Connect a mower's plastic cutting disc to its motor. The 8 mm shaft points down, with a flat 3.5 mm from its axis over the last 8.5 mm and an M4 hole 10 mm deep in its end. Taking the shaft's end as zero, the disc's upper face must lie at −1.3 mm; the disc is 2.5 mm thick there, with a 16.1 mm bore and three holes for M4 screws on a 33 mm circle, and a 1.5 mm plate covers it from below. The motor's seal housing, 27 mm across, ends at +9.7 mm, and a collar of the disc, 51.8 mm inside, surrounds the space. It turns at 2,800 rpm with up to 0.4 Nm, and a lost blade adds a 16 N rotating pull. Volume: 30,000 a year.

The disc has to run true at 2,800 rpm, so bore, seat and spigot must be concentric. Turning gives that, and aluminium keeps the part to about 39 g while holding threads well.

The body is 44 mm across and 10 mm high. It stops 1 mm below the seal housing and leaves about 4 mm inside the disc's collar. A 15.95 mm spigot centres the disc.

The bore ends at a step, so the shaft's end sets the height. A countersunk M4 screw from below draws the hub up against it, and its head lies inside the spigot, where the plate covers it and it can't back out. An M5 set screw from the side bears on the shaft's flat and stops the hub from turning.

Three M4 threads go right through the body. A 12 mm disc screw has 8 mm of thread in the aluminium, two diameters.

The model, in CadQuery:

```python
"""Hub. z points up from its seat on the disc's upper face, 1.3 mm below the shaft's end; HUB_Z and SHAFT_END are heights above the blades."""

import cadquery as cq

HUB_D = 44
HUB_PCD = 33
HUB_Z = (7.7, 17.7)
HUB_SPIGOT = (16, 2.3)
SHAFT_END, END_SCREW = 9, (4.5, 9.2, 10)  # the hub is drawn up against the shaft's end: the screw's hole, countersink and thread length
CUTTER_SHAFT = 8

height, (spigot, long) = HUB_Z[1] - HUB_Z[0], HUB_SPIGOT
hole, sink, _ = END_SCREW

boss = (
    cq.Workplane("XY")
    .circle((spigot - 0.05) / 2)
    .extrude(-long)
    .faces("<Z")
    .edges()
    .chamfer(0.4)
)
hub = (
    cq.Workplane("XY")
    .circle(HUB_D / 2)
    .extrude(height)
    .edges("%CIRCLE")
    .chamfer(0.4)
    .union(boss)
)

# the shaft's bore with its lead-in, and the end screw's hole, countersunk from below
hub = (
    hub.faces(">Z")
    .workplane(origin=(0, 0, 0))
    .cskHole(CUTTER_SHAFT, CUTTER_SHAFT + 1, 90, depth=HUB_Z[1] - SHAFT_END)
    .faces("<Z")
    .workplane(origin=(0, 0, 0))
    .cskHole(hole, sink, 90)
)

# three holes on the pitch circle and a radial one toward -x
hub = (
    hub.faces(">Z")
    .workplane(origin=(0, 0, 0))
    .polarArray(HUB_PCD / 2, 0, 360, 3)
    .hole(4)
    .cut(cq.Workplane("YZ", origin=(0, 0, height / 2)).circle(5 / 2).extrude(-HUB_D))
)

result = hub
```
